A small plasma chamber is pumped through one port in its rear wall. Design the connector between that wall and the vacuum line.

- Wall: stainless steel 316, 10 mm thick, with a through hole of 28.1 mm. The joint is permanent and vacuum-tight, and is made from inside the chamber.
- Line: KF25 flange to ISO 2861, 40 mm across, with a centring ring and a hinged clamp 16 mm wide. The clamp reaches 6 mm behind the flange's face. It is closed by hand with a wing nut, which sweeps 9 mm behind that face as it turns.
- Pumping: 16 m³/h, down to below 50 Pa.
- Gases: oxygen, argon, nitrogen and hydrogen, after the glow.
- Load: during assembly the line hangs on this part alone, about 3 kg with its centre no more than 153 mm behind the wall. Later a bracket helps to carry it.
- Quantity: 200 a year, one for each chamber.

One turned piece of 316 makes flange and tube together, which saves a weld between them and matches the wall it is welded to.

The flange end follows the standard: 40 mm across, a recess of 26.2 x 2.5 mm for the centring ring, a 3 mm rim and a 15° back for the clamp. The tube is 28 mm outside, to slip into the wall's hole, and 24 mm inside. Its 2 mm wall is ample. The hanging line bends it with 30 N x 153 mm = 4.6 N·m, and over a section modulus of 990 mm³ that is under 5 MPa.

Length is the free choice. At 28 mm the tube passes through the 10 mm wall and ends flush with its inner face, where the weld runs, so that no gap is left open to the vacuum. The other 18 mm stand outside. The clamp takes 6 mm of them and its turning wing nut 9 mm, so the nut still clears the wall by 9 mm while the clamp is closed. The part is electropolished once it is welded in.

CAD program (FreeCAD, mm):

```python
"""KF25 stub."""

from math import radians, tan

import FreeCAD as App
import Part
from FreeCAD import Vector

KF25 = (40, 26.2, 28, 24)
KF_RIM = 3
KF_RECESS = 2.5
KF_TAPER = 15
STUB_L = 28


def turned(profile):
    """A solid of revolution about z from points (radius, z)."""
    points = [Vector(r, 0, z) for r, z in profile]
    face = Part.Face(Part.makePolygon(points + points[:1]))
    return face.revolve(Vector(0, 0, 0), Vector(0, 0, 1), 360)


size = KF25
length = STUB_L

flange, recess, neck, inside = (d / 2 for d in size)
back = KF_RIM + (flange - neck) * tan(radians(KF_TAPER))

result = turned([
    (inside, -length),
    (neck, -length),
    (neck, -back),
    (flange, -KF_RIM),
    (flange, 0),
    (recess, 0),
    (recess, -KF_RECESS),
    (inside, -KF_RECESS),
])
Part.show(result)
```
